Background: a mower's cutting deck hangs on swinging links. At the front, a crank on each side both carries the deck and is turned by a linear actuator.

Positions from the pivot, x forwards and z up, in mm, with the deck at a 110 mm cut:

- Pivot (0, 0): a hub of 30 mm outside diameter, welded in.
- Deck pin (187.9, -68.4): a bush of 14 mm diameter turns here, with 6.5 mm between its shoulders.
- Tie tube to the other crank (167.3, -38.9): 30 mm diameter, welded in.
- Actuator pin (-62.3, 103.7): an M8 screw, clamped; the rod's eye is centred 14 mm inboard of the crank.

The actuator pulls with 1500 N and holds up to 3000 N at rest, nearly square to its lever. The crank swings through 36 degrees. Grass, mud and salt water reach it. Two per machine, 600 a year.

All four axes are parallel, so one flat plate can join them and nothing needs bending. It is laser-cut from 6 mm S355, which leaves the deck bush 0.5 mm of end play.

The actuator's lever tapers from a 22 mm radius at the hub to 13 mm at the pin. Where it leaves the hub it is about 41 mm wide. The held 3000 N, 99 mm away, gives about 180 MPa in bending, half S355's yield, which leaves room for twist.

The two 30.3 mm holes let hub and tube slip in for welding, with almost 7 mm of metal round them. The deck arm is a web that wraps hub, tube and pin together, so the tie tube sits in solid plate. The 14 mm eye is reamed, because play here tilts the deck; it has 8 mm of metal round it. The actuator's hole is a plain 9 mm, as its screw is clamped. Zinc plating covers the welded set.

The part in OpenSCAD (millimetres):

```openscad
// Crank. About its pivot, as it stands at the drawn cutting height.

$fn = 96;

LINK = 6;
CLEAR_8 = 9;  // clearance hole
LINK_L = 200;  // the actuators' whole stroke takes the cut from high to low
LINK_DOWN = 20;
LEVER_L = 121;
LEVER_UP = 59;
LIFT_TUBE_D = 30;
CRANK_TUBE_OFF = 36;  // the tube that ties the cranks runs ahead of the engine, so far from their pins
CRANK_TUBE_UP = 55;
LINK_BUSH_D = 14;
eps = 0.01;

function polar(centre, radius, degrees) = centre + radius * [cos(degrees), sin(degrees)];

// The face inside a taut band round the wheels, each a [centre, radius].
module wrapped(wheels) {
    hull()
        for (wheel = wheels)
            translate(wheel[0]) circle(wheel[1]);
}

// Round holes through the plate.
module holes(spots, diameter) {
    for (spot = spots)
        translate(spot) cylinder(h = LINK + 2 * eps, d = diameter, center = true);
}

BOSS_R = 22;
TIP_R = 15;

pivot = [0, 0];
pin = polar(pivot, LINK_L, -LINK_DOWN);
lever = polar(pivot, LEVER_L, 180 - LEVER_UP);
tube = polar(pin, CRANK_TUBE_OFF, 180 - CRANK_TUBE_UP);

rotate([90, 0, 0])
    difference() {
        linear_extrude(LINK, center = true) {
            wrapped([[pivot, BOSS_R], [pin, TIP_R], [tube, BOSS_R]]);
            wrapped([[pivot, BOSS_R], [lever, TIP_R - 2]]);
        }
        holes([pivot, tube], LIFT_TUBE_D + 0.3);
        holes([pin], LINK_BUSH_D);
        holes([lever], CLEAR_8);
    }
```
